A brush roller's gear case in a robot vacuum needs a cover that also carries one of the two trunnions on which the whole roller unit floats. Depths run outward from the case's inner face, places are (rearward, up) from the roller's axis. The case ends at 10 mm; its outline is a band round four circles, of radius 13.6 mm at (−8, 34.3), 14.6 mm at (4.3, 25.7), 13.9 mm at (−8.4, 16.9) and 10.8 mm on the axis. A compound gear at (4.3, 25.7) has a 4.6 mm recess whose floor lies at 7.35 mm; an idler at (−8.4, 16.9) and the output gear on the axis end at 8.5 mm. The first two turn on 2 mm pins that nominally end at 10.5 mm, and the output gear has a 4 mm nylon stub up to 11.4 mm. Screws of 2.2 mm enter at (−16.2, 2), (14.8, 5) and (6.8, 42.5). The trunnion turns in a 5 mm seat at (−36, 4.5), from 13.5 to 16.5 mm, through 10°. The wall round this seat also runs past the two lower screws, whose heads are 1.8 mm high. A jammed roller pulls with 8 N. The yearly number is 100,000.

One moulding closes the case, steadies three gears and carries the pivot, which keeps the pivot true to the roller. Acetal serves as bearing for both the nylon stub and the trunnion.

The plate is 1.5 mm thick. Toward the trunnion it becomes an arm 3 mm thick, whose outer face at 13 mm is the thrust shoulder. On the full plate the screw heads would reach 11.5 + 1.8 = 13.3 mm, 0.3 mm beyond it, and rub on the wall first. So the plate is lowered by 0.5 mm in a 5.6 mm circle under each of the three heads, which brings them down to 12.8 mm and leaves 1 mm under them. The arm's edge crosses the screw at (−16.2, 2); its cut-out there is 5.6 mm wide as well, since with one of 4.8 mm the arm would overhang the lowered plate by 0.4 mm and catch in the mould. The two lower screws go on into the roller housing. They are 16 mm long, give or take 0.8 mm, so the longest reaches 16.8 − 11 = 5.8 mm into it; the housing's designer is asked to deepen their pilot holes from 5.4 to 5.9 mm. The trunnion is 4.6 mm thick and 3.4 mm long. With 8 N at its middle it sees 8 × 1.7/9.6 = 1.4 MPa, so its size leaves ample reserve for rough handling.

Inside, a 4 mm boss enters the compound gear's recess and leaves 0.15 mm of play. Wider bosses stop 0.2 mm above the other two gears. The pin holes are 2.04 mm wide and 0.5 mm deeper than a nominal pin needs, so a long pin cannot hold the cover off. A vented cap behind each keeps the pin in.

Injection moulding forms the bosses in one half and the trunnion in the other.

The part in build123d (millimetres):

```python
"""Roller gear cover. Here x runs forward and y up, with the roller's axis at (-28, 19); z is the depth from the case's inner face."""

import math
from build123d import *

WALL = 2.0
THIN = 1.5
DRAFT = 0.6
SMALL_CLEAR = 2.4


def step(at, length, angle):
    return at[0] + length * math.cos(math.radians(angle)), at[1] + length * math.sin(math.radians(angle))


def bearing(a, b):
    return math.degrees(math.atan2(b[1] - a[1], b[0] - a[0]))


def meet(a, reach_a, b, reach_b):
    """The place at these distances from a and b, left of the line from a to b."""
    d = math.dist(a, b)
    return step(a, reach_a, bearing(a, b) + math.degrees(math.acos((reach_a**2 + d * d - reach_b**2) / (2 * reach_a * d))))


FINE = 0.5
COARSE = 0.7
PINION_T = 12
GEAR_T = 48
IDLER_T = 32
ROLLER_T = 22
FINE_CENTRES = FINE * (PINION_T + GEAR_T) / 2
LAYER_1 = 1.9
LAYER_2 = 4.7
CASE_ROOF = 11.5
CASE_H = 13
OUTPUT_W = 3.8
PIN_D, PIN_Z, PIN_L, SHORT_PIN_L, PIN_SLACK, PIN_CAP = 2, 0.5, 12, 10, 0.5, 0.5
PIN_BOSS = 4
RECESS = 1.2
END_PLAY = 0.15
SECOND_H, REACH = CASE_ROOF - LAYER_2 - END_PLAY, RECESS - END_PLAY
PIVOT = (-38, 23.5)
EAR_D = 5.6
ROLLER = (28, 19)
TUNNEL_X = (-73.2, 85)
FLOAT_PIVOT = (-8, PIVOT[1])
TRUNNION_D = 4.6
TRUNNION_END = 89.6
THRUST_X = 86.2
ROLLER_MOTOR = (20, 53.3)
ROLLER_GEAR = step(ROLLER_MOTOR, FINE_CENTRES, -35)
ROLLER_IDLER = meet(ROLLER, COARSE * (IDLER_T + ROLLER_T) / 2, ROLLER_GEAR, COARSE * (IDLER_T + PINION_T) / 2)
ROLLER_SHAPE = [(*ROLLER_MOTOR, 13.6), (*ROLLER_GEAR, 14.6), (*ROLLER_IDLER, 13.9), (*ROLLER, 10.8)]
ROLLER_CASE_SCREWS = [(11.8, 21), (42.8, 24)]
ROLLER_LID_SCREW = (34.8, 61.5)
ROLLER_RIM = 10
ACROSS = Plane.YZ  # outlines in (y, z), drawn along x
ALONG = Plane((0, 0, 0), (-1, 0, 0), (0, 1, 0))  # outlines in (-x, z), drawn along y


def disc(d, at=(0, 0)):
    return Face(Wire.make_circle(d / 2, Plane((*at, 0))))


def discs(d, places):
    return [disc(d, at) for at in places]


def hull(circles, inset=0):
    """The outline of a band laid round circles (x, y, radius)."""
    circles = [(x, y, r - inset) for x, y, r in circles]
    outer = [max(circles, key=lambda c: c[0] * math.cos(math.radians(k / 2)) + c[1] * math.sin(math.radians(k / 2)) + c[2]) for k in range(720)]
    outer = [c for c, before in zip(outer, outer[-1:] + outer) if c != before]
    following = outer[1:] + outer[:1]
    normals = [bearing(a, b) - math.degrees(math.acos((a[2] - b[2]) / math.dist(a[:2], b[:2]))) for a, b in zip(outer, following)]
    edges = []
    for a, b, start, end in zip(outer, following, normals[-1:] + normals, normals):
        edges.append(Edge.make_three_point_arc(*(step(a, a[2], t) for t in (start, start + (end - start) % 360 / 2, end))))
        edges.append(Edge.make_line(step(a, a[2], end), step(b, b[2], end)))
    return Face(Wire(edges))


def flipped(outline):
    return outline.mirror(Plane.YZ)


def prism(outlines, start, end, draft=DRAFT, along="z"):
    """Outlines drawn from start to end, their sides leaning in by the draft. Along x they are in (y, z), along y in (x, z)."""
    solids = []
    for outline in outlines if isinstance(outlines, list) else [outlines]:
        for face in (flipped(outline) if along == "y" else outline).faces():
            face = face if face.normal_at().Z > 0 else -face
            way = Vector(0, 0, abs(end - start))
            solid = Solid.extrude_taper(face, way, draft) if draft else Solid.extrude(face, way)
            solid = solid if end > start else solid.mirror(Plane.XY)
            solids.append({"x": ACROSS, "y": ALONG, "z": Plane.XY}[along].location * Pos(0, 0, start) * solid)
    return solids


def pad(outlines, start, end, draft=DRAFT, along="z"):
    add(prism(outlines, start, end, draft, along))


def pocket(outlines, start, end, draft=DRAFT, along="z"):
    add(prism(outlines, start, end, draft, along), mode=Mode.SUBTRACT)


def pierce(outlines, start, end, along="z"):
    pocket(outlines, start, end, 0, along)


def lead_in(d, places, mouth, way, size=0.4, along="z"):
    """A chamfer at the mouth of holes that run that way, 1 or -1, along the axis."""
    pocket(discs(d + 2 * size, places), mouth, mouth + way * (size + 0.15), 45, along)


def pin_guides(places, mouths, way, length=PIN_L):
    """Holes for the pins' other ends, deep enough for the longest pin that ISO 2338 allows; a vented cap keeps each pin in."""
    end = PIN_Z + length + PIN_SLACK if way > 0 else PIN_Z - PIN_SLACK
    pad(discs(PIN_BOSS - 0.2, places), end - way, end + way * PIN_CAP, 0)
    pierce(discs(PIN_D + 0.04, places), end - way * CASE_H, end)
    pierce(discs(1.2, places), -1, CASE_H + 1)
    pin_mouths(places, mouths, way)


def pin_mouths(places, mouths, way):
    for place, mouth in zip(places, mouths):
        lead_in(PIN_D, [place], mouth, way, 0.3)


def float_arm(root):
    return hull([(*FLOAT_PIVOT, 4), (*root, 5)])


def roller_side(*places):
    """Turns places given as (rearward, up) into the cover's (forward, up)."""
    return [(-p[0], *p[1:]) for p in places]


gear, idler, socket, pivot = roller_side(ROLLER_GEAR, ROLLER_IDLER, ROLLER, FLOAT_PIVOT)
screws, top = roller_side(*ROLLER_CASE_SCREWS, ROLLER_LID_SCREW), ROLLER_RIM + THIN
with BuildPart() as cover:
    pad([hull(roller_side(*ROLLER_SHAPE), 0.1), *discs(EAR_D - 0.2, screws), flipped(float_arm((14, 26)))], ROLLER_RIM, top, 0)
    pad(flipped(float_arm((14, 26))), top, THRUST_X + TUNNEL_X[0], 0)
    pierce(discs(EAR_D, screws), top - 0.5, top + WALL)  # sinks the screw heads below the thrust shoulder
    pad(disc(TRUNNION_D, pivot), top, TRUNNION_END + TUNNEL_X[0], 0)
    pad(disc(PIN_BOSS, gear), ROLLER_RIM, LAYER_1 + SECOND_H - REACH, 0)
    pad([disc(5, idler), disc(7.4, socket)], ROLLER_RIM, LAYER_2 + OUTPUT_W + 0.2, 0)
    pin_guides([gear, idler], (LAYER_1 + SECOND_H - REACH, LAYER_2 + OUTPUT_W + 0.2), 1, SHORT_PIN_L)
    pierce([disc(4.2, socket), *discs(SMALL_CLEAR, screws)], 0, top)

result = cover.part
```
